- Fixes the plastic head of a pH probe to its glass shaft and keeps rinse water out.
- Datum: the head's mouth, up into the head positive.
- Glass shaft: 12 mm, passing through.
- Head: 13 mm bore with a slight taper, 13.03 mm at the mouth. At 2 mm up, the lower edge of a copper sleeve, 12.3 mm inside, ends the wider room.
- A rubber collar sits on the shaft, its upper face 1.7 mm below the mouth.
- Loads: 10 N along the shaft when a storage cap is pulled off, and 400 N mm if someone holds the glass while tightening the cable.
- Water, ethanol, -10 to 100 °C.
- 6,000 probes a year, one joint each.

The joint has to fill an uneven gap and bond glass to plastic, so it is epoxy, run in by needle with the probe's head down. Feeding it from one side lets the air out at the other.

It fills the 2 mm below the copper sleeve as a ring 0.5 mm thick. Below the mouth it goes on as a bead 1.5 mm tall, tapering from the head's bore to 12.4 mm. The bead closes the corner where rinse water would sit, and ends 0.2 mm above the collar.

Together they bond 3.5 mm of shaft, but only the 2 mm ring bonds to the head's bore, over 82 mm². There the cap's 10 N gives 0.12 MPa and the torque 400/(2π × 6.5² × 2) ≈ 0.75 MPa. Both are low for epoxy, even warm.

The part in CadQuery (millimetres):

```python
"""Head cement. Dark epoxy in the mouth of the housing, with a bead on the glass.

z points up into the head, and the head's mouth is at z = -22.5.
"""

from math import radians, tan
import cadquery as cq

SHAFT_D = 12
HEAD_L = 22.5
BEAD_D, BEAD_L = 12.4, 1.5  # the cement that shows under the head
HEAD_BORE = 13
DRAFT = 0.5
CEMENT_L = 2
SHAFT_R = SHAFT_D / 2
SHIELD_Z = CEMENT_L - HEAD_L


def head_bore_r(z):
    return HEAD_BORE / 2 + (SHIELD_Z - z) * tan(radians(DRAFT))


cement = (
    cq.Workplane("XZ")
    .polyline([
        (SHAFT_R, -HEAD_L - BEAD_L),
        (BEAD_D / 2, -HEAD_L - BEAD_L),
        (head_bore_r(-HEAD_L), -HEAD_L),
        (HEAD_BORE / 2, SHIELD_Z),
        (SHAFT_R, SHIELD_Z),
    ])
    .close()
    .revolve(360, (0, 0, 0), (0, 1, 0))
)

result = cement
```
